A drone's tail fin ends in a two-part root fitting with a servo inside. This half is the removable lid. Datum in mm: x forward from the rudder's hinge line, y outward along it, z = 0 at the split.

- Servo, 13 thick in z: x = -7 to 22, y = -35 to -9, its ears from x = -12 to 27. The shaft points outward at x = 0. Peak torque 0.35 N m.
- Moving parts turn beyond y = -5.7; beside the fitting none reaches ahead of x = 4.
- The fitting meets its socket at y = -40.5 - 0.25x.
- Tubes of 8 mm at x = 50 and 6 mm at x = 105 pass through, along y.
- Connector, 7 x 14, at x = 27.5.
- To hold the fitting, the socket has a slot 12 x 5.1 at x = 66, free to 13 deep. A 2.2 mm screw crosses it 7.5 below the joint.
- The other half is glued to the fin's foam, the servo and the connector. It takes two 2.2 mm screws, at (-15, -24) and (15, -40.4).
- The fin's foam must be gripped, not crushed. Outdoors.
- Two per aircraft: 2,000 a year.

The lid has to hold a servo, wrap a foam fin and come off for repair. I mould it in ASA with 1.6 mm walls, which thin to 1.3 mm at the lower rear corner of the hump.

A band follows the fin's surface with a 0.1 mm gap, so it does not crush the foam. Nor does it grip it: the glued half does that. The band runs up to y = 4, but only ahead of x = 7, 3 mm from anything that turns. Behind it a hump rises 10.6 mm from the split over the servo and ends at y = -7, clear of the moving parts.

Three narrow pads inside the hump stop 0.05 mm short of the servo's side. The outer two stand 21 mm apart, so 0.35 N m presses on them with about 17 N.

Two bosses, 5.2 mm across, have 2.4 mm through holes, so the screws pull this half against the other. They stand clear of the servo's case.

Half of the tongue, 2.4 mm thick and 11 mm wide, is part of the lid. Its 3 mm hole lets the socket's screw pass, so the spar need not be drilled. Half-round notches clear both tubes, and a recess takes half the connector.

CAD program (CadQuery, mm):

```python
"""Right cuff half."""

import math
import cadquery as cq

GLUE = 0.1  # free gap to foam and tubes; the lid is not glued
DRAFT = 1
FIN_FOIL = (0.09, 1, 0.09, 1)
EDGE = 1.5  # half the thickness of a trailing edge
PLUG = (14, 7, 16)
TAIL_SERVO = (13, 29, 26)
FIN_ROOT, FIN_TIP = ((155, -150), (-62, -4)), ((64, 272), (-62, 356))  # leading and trailing edge
SEAM_Y, SEAM_SLOPE = -40.5, -0.25  # where cuff and socket meet
CUFF_WALL, HUMP_REAR, HUMP_FRONT, HUMP_TOP, HUMP_HALF, HUMP_HEEL = 1.6, -24, 34, -7, 10.6, (-30.2, 6)
CUFF_EDGE = [(150, -69), (114, -51), (36, -17), (30, 4), (7, 4)]
FIN_SPARS = ((50, -120, 150, 8), (105, -120, -10, 6))
CUFF_SCREWS, CUFF_BOSS, CUFF_SCREW_HOLE = ((-15, -24), (15, -40.4)), 5.2, 2.4
FIN_SCREW_X, FIN_SCREW_DROP = 66, 7.5  # below the seam
FIN_TONGUE = (11, 12.5, 2.4)
FIN_TONGUE_HOLE = 3
FIN_PLUG_X = 27.5


def foil_height(foil, chord, f, side):
    k, n = foil[:2] if side > 0 else foil[2:]
    return side * math.sqrt(f) * (k * chord * (1 - f) ** n + EDGE)


def airfoil(nose, tail, foil, grow=0):
    """A section from nose to tail, with its thickness along z; grow offsets it."""
    nose, run = cq.Vector(nose), cq.Vector(tail) - cq.Vector(nose)
    chord, aft = run.Length, run.normalized()
    points = []
    for k in range(8, -9, -1):
        side = 1 if k >= 0 else -1
        f = (k / 8) ** 2
        near = f * 0.999
        high = foil_height(foil, chord, f, side)
        rise = high - foil_height(foil, chord, near, side)
        if k:
            normal = (cq.Vector(0, 0, side * (f - near) * chord) - aft * (rise * side)).normalized()
        else:
            normal = aft * -1
        points.append(nose + run * f + cq.Vector(0, 0, high) + normal * grow)
    skin = cq.Edge.makeSpline(points, parameters=list(range(len(points))))
    return cq.Wire.assembleEdges([skin, cq.Edge.makeLine(points[-1], points[0])])


def fin_skin(grow=0):
    sections = [airfoil(*ends, FIN_FOIL, grow) for ends in (FIN_ROOT, FIN_TIP)]
    return cq.Workplane(obj=cq.Solid.makeLoft(sections, True))


def seam(x):
    return SEAM_Y + SEAM_SLOPE * x


def hump_outline(inset):
    rear, front = HUMP_REAR + inset, HUMP_FRONT - inset
    heel_y, knee_x = HUMP_HEEL
    return [
        (rear, heel_y + 0.5 * inset),
        (knee_x, seam(knee_x) + inset + 0.2),
        (front, seam(front) + inset + 0.2),
        (front, HUMP_TOP - inset),
        (rear, HUMP_TOP - inset),
    ]


def cuff_outside():
    """One half of a fin's root cuff: a band round the foam, and a hump over the servo."""
    band = (
        cq.Workplane("XY")
        .polyline([(10, seam(10) + 0.2), (150, seam(150) + 0.2), *CUFF_EDGE, (CUFF_EDGE[-1][0], -20)])
        .close()
        .extrude(14, taper=DRAFT)
    )
    hump = cq.Workplane("XY").polyline(hump_outline(0)).close().extrude(HUMP_HALF, taper=DRAFT)

    # the fin's screw goes through this tongue
    half, top, end = FIN_TONGUE[0] / 2, seam(FIN_SCREW_X) + 3, seam(FIN_SCREW_X) - FIN_TONGUE[1]
    tongue = (
        cq.Workplane("XY")
        .moveTo(FIN_SCREW_X - half, top)
        .lineTo(FIN_SCREW_X - half, end + 3)
        .tangentArcPoint((3, -3))
        .lineTo(FIN_SCREW_X + half - 3, end)
        .tangentArcPoint((3, 3))
        .lineTo(FIN_SCREW_X + half, top)
        .close()
        .extrude(FIN_TONGUE[2], taper=DRAFT)
    )
    screw_hole = (
        cq.Workplane("XY", origin=(FIN_SCREW_X, seam(FIN_SCREW_X) - FIN_SCREW_DROP, -1))
        .circle(FIN_TONGUE_HOLE / 2)
        .extrude(FIN_TONGUE[2] + 2)
    )
    return fin_skin(CUFF_WALL + GLUE).intersect(band).union(hump).union(tongue).cut(screw_hole)


def cuff_room():
    floor, thick = CUFF_WALL + 0.2, TAIL_SERVO[0]
    below = cq.Workplane("XY", origin=(0, 0, -1))

    servo_room = below.polyline(hump_outline(CUFF_WALL)).close().extrude(HUMP_HALF - CUFF_WALL + 1, taper=DRAFT)
    # pads that hold the servo
    pad_z = thick / 2 + 0.05
    pads = (
        cq.Workplane("XY", origin=(0, -60, pad_z))
        .pushPoints([(x, 0) for x in (-3, 8, 18)])
        .box(1.2, 60, 15 - pad_z, centered=(True, False, False))
    )
    servo_room = servo_room.cut(pads)
    for x, y in CUFF_SCREWS:
        boss = cq.Solid.makeCone(CUFF_BOSS / 2, (CUFF_BOSS + 0.3) / 2, HUMP_HALF + 1, cq.Vector(x, y, -1))
        servo_room = servo_room.cut(cq.Workplane(obj=boss))

    foam = (
        below.polyline([
            (HUMP_FRONT, seam(HUMP_FRONT) + floor),
            (170, seam(170) + floor),
            (170, 20),
            (0, 20),
            (0, HUMP_TOP),
            (HUMP_FRONT, HUMP_TOP),
        ])
        .close()
        .extrude(14, taper=DRAFT)
    )
    room = fin_skin(GLUE).intersect(foam).union(servo_room)
    for x, _, _, d in FIN_SPARS:
        room = room.union(cq.Workplane("XZ", origin=(x, seam(x) + 4, 0)).circle(d / 2 + GLUE).extrude(8))
    # servo shaft
    room = room.union(cq.Workplane("XZ", origin=(0, HUMP_TOP + 1, 0)).circle(5).extrude(4))
    plug = (
        cq.Workplane("XY", origin=(FIN_PLUG_X, seam(FIN_PLUG_X), -1))
        .rect(7.6, 8)
        .extrude(PLUG[0] / 2 + 1.1, taper=DRAFT)
    )
    return room.union(plug)


def make_right_cuff_half():
    """The lid over the servo, screwed to the other half."""
    screws = (
        cq.Workplane("XY", origin=(0, 0, -1))
        .pushPoints(CUFF_SCREWS)
        .circle(CUFF_SCREW_HOLE / 2)
        .extrude(HUMP_HALF + 2)
    )
    return cuff_outside().cut(cuff_room()).cut(screws)


result = make_right_cuff_half()
```
